Behind a robot's 45 kg welding gun, two upright side plates, 14 mm thick, 100 mm high and 112 mm apart inside, must be joined into a bracket and held on the tool flange, without metal contact to it. From the flange's centre, an insulated face 24 mm in front of the flange offers four M10 screws in 13.8 mm insulating sleeves at (±28, ±28) and two 10 mm dowels in insulating bushes, 16 mm across and 16 mm long, at (0, ±42), while each side plate, centred at y ±63 and starting 50 mm in front of the flange, has M8 threads at x −34, 0 and 34 and 6 mm dowels at x ±17. A cable clamp needs an M6 thread on the side at +y, at x −17; the wrist can put 1,070 N m across this joint and 433 N m about its axis, and 300 are made a year.

This is a thick plate with accurate holes, so it is milled from 6061-T6: light, and easy to ream. Size and thickness are 100 × 143 × 26 mm.

The four M10 screws pass through 14 mm holes. Across the joint, at worst over a diagonal, one of them takes 1,070 / 0.079 = 13.5 kN. About the axis, the two dowels take 433 / 0.084 = 5.2 kN each, through bushes pressed into 16 mm reamed holes.

Six M8 screws hold the side plates from behind. Their heads are 8 mm high and sink 9 mm deep, so they stay clear of the insulated face, and 17 mm of metal remains under them. Four 6 mm dowel holes in the front set the plates' position. The paired dowel holes are reamed to within 0.02 mm of each other, or the pins wouldn't enter together. The M6 thread is tapped from the side, and the plate is painted black.

The model, in CadQuery:

```python
"""Bracket base. x and y run from the flange's centre; z = 0 is the plate's back, on the insulated face 24 mm in front of the flange, and z points to the gun."""

from math import radians, tan
import cadquery as cq

POINT = 140  # drill point


def grid(width, height, x=0, y=0):
    return [(x + i * width / 2, y + j * height / 2) for i in (-1, 1) for j in (-1, 1)]


def stepped_hole(d, depth, drill_d, drill_depth):
    """Cutter for a blind reamed or tapped hole, from its mouth at z = 0 down, with the deeper drilled core."""
    r, core = d / 2, drill_d / 2
    tip = drill_depth + core / tan(radians(POINT / 2))
    points = [(0, 0), (r, 0), (r, -depth), (core, -depth), (core, -drill_depth), (0, -tip)]
    return cq.Workplane("XZ").polyline(points).close().revolve(360, (0, 0), (0, 1)).val()


ADAPTER_T = 20
INSULATION = 4
BRACKET_BACK = 50
GUN_HALF = 56
CHEEK_T = 14
PLATE_HIGH = 50
BASE_SPOTS, END_SPOTS = grid(56, 56), [(x, side * (GUN_HALF + CHEEK_T / 2)) for x in (-34, 0, 34) for side in (-1, 1)]
BASE_DOWELS, DOWEL_BUSH_D, END_DOWELS = [(0, -42), (0, 42)], 16, grid(34, 2 * GUN_HALF + CHEEK_T)  # dowels locate this plate on the insulated face, and the side plates on this plate

BRACKET_BASE_T = BRACKET_BACK - ADAPTER_T - INSULATION
END_Y = GUN_HALF + CHEEK_T + 1.5

under = cq.Workplane(cq.Plane(origin=(0, 0, 0), xDir=(1, 0, 0), normal=(0, 0, -1)))
top = cq.Workplane("XY", origin=(0, 0, BRACKET_BASE_T))
end = cq.Workplane(cq.Plane(origin=(-17, END_Y, 10.5), xDir=(1, 0, 0), normal=(0, 1, 0)))

dowel_bush = stepped_hole(DOWEL_BUSH_D, DOWEL_BUSH_D, DOWEL_BUSH_D - 0.5, DOWEL_BUSH_D + 2)
plate_dowel = stepped_hole(6, 8, 5.8, 10)
clamp_thread = stepped_hole(6, 15, 5, 18)  # M6

plate = (
    cq.Workplane("XY")
    .box(2 * PLATE_HIGH, 2 * END_Y, BRACKET_BASE_T, centered=(True, True, False))
    .edges("|Z")
    .fillet(3)
)

# bushes
plate = plate.copyWorkplane(under).pushPoints(BASE_SPOTS).hole(14)

# screws and their sinks
plate = plate.copyWorkplane(under).pushPoints(END_SPOTS).cboreHole(9, 13.5, 9)

# dowel bushes
plate = plate.copyWorkplane(under).pushPoints(BASE_DOWELS).cutEach(lambda loc: dowel_bush.moved(loc), True)

# plate dowels
plate = plate.copyWorkplane(top).pushPoints(END_DOWELS).cutEach(lambda loc: plate_dowel.moved(loc), True)

# clamp thread, on the far side, for the clamp of the gun's cables
plate = plate.copyWorkplane(end).pushPoints([(0, 0)]).cutEach(lambda loc: clamp_thread.moved(loc), True)

result = plate
```
